Two position switches ride along the outside of a clamp cylinder, and they need a rail. Their brackets hook over it with a slot 7.1 mm wide and lock by the rims of M4 wedge screws, so the rail has to resist biting. The brackets must slide along it and hang either way round.

The rail stands on two spacers, 7 mm across, 140.5 mm apart. An M4 button screw with a 7.6 mm head passes down through it into each. The screws leave 5 mm for the rail's thickness there. A port fitting lies close beyond the rear spacer, so keep any overhang within 5 mm of the screw's centre.

People will lift the cylinder by this rail: allow 100 N in the middle. It works among weld spatter. 4,000 a year.

A round bar lets the brackets hang either way and needs no work between its ends. Its 7 mm diameter gives the 7.1 mm slots 0.1 mm of play.

Lifted at mid-span, the bar sees 100 × 140.5/4 = 3,510 N mm, or 104 MPa. Steel takes that and resists the wedge screws better than aluminium. 11SMnPb30 comes as bright bar and machines quickly. Zinc plating protects it.

The rail is 148.5 mm long, 4 mm beyond each screw. At each end two flats reduce it to 5 mm over a length of 8.5 mm. One sits square on the spacer and the other takes the screw's head, whose edge stays 0.7 mm clear of the flat's end. The flats are the same on both sides, so the rail can't be fitted upside down.

The screw holes are 4.3 mm. The ends have 0.5 mm chamfers.

The model, in CadQuery:

```python
"""Switch rod."""

import cadquery as cq

LEAD_IN = 0.5
SEAT_Z = (20, 160.5)
M4_CLEAR = 4.3
RAIL_D = 7
RAIL_OVERHANG = 4
RAIL_FLAT_L = 8.5
RAIL_FLAT = 2.5
RAIL_L = SEAT_Z[1] - SEAT_Z[0] + 2 * RAIL_OVERHANG
RAIL_HOLES = (RAIL_OVERHANG, RAIL_L - RAIL_OVERHANG)

rail = cq.Workplane("XY").circle(RAIL_D / 2).extrude(RAIL_L).edges("%CIRCLE").chamfer(LEAD_IN)

flats = (
    cq.Workplane("XZ")
    .pushPoints([(side * (RAIL_FLAT + RAIL_D / 2), z) for z in (0, RAIL_L) for side in (1, -1)])
    .rect(RAIL_D, 2 * RAIL_FLAT_L)
    .extrude(RAIL_D, both=True)
)
holes = (
    cq.Workplane("YZ")
    .pushPoints([(0, z) for z in RAIL_HOLES])
    .circle(M4_CLEAR / 2)
    .extrude(RAIL_D, both=True)
)

result = rail.cut(flats).cut(holes)
```
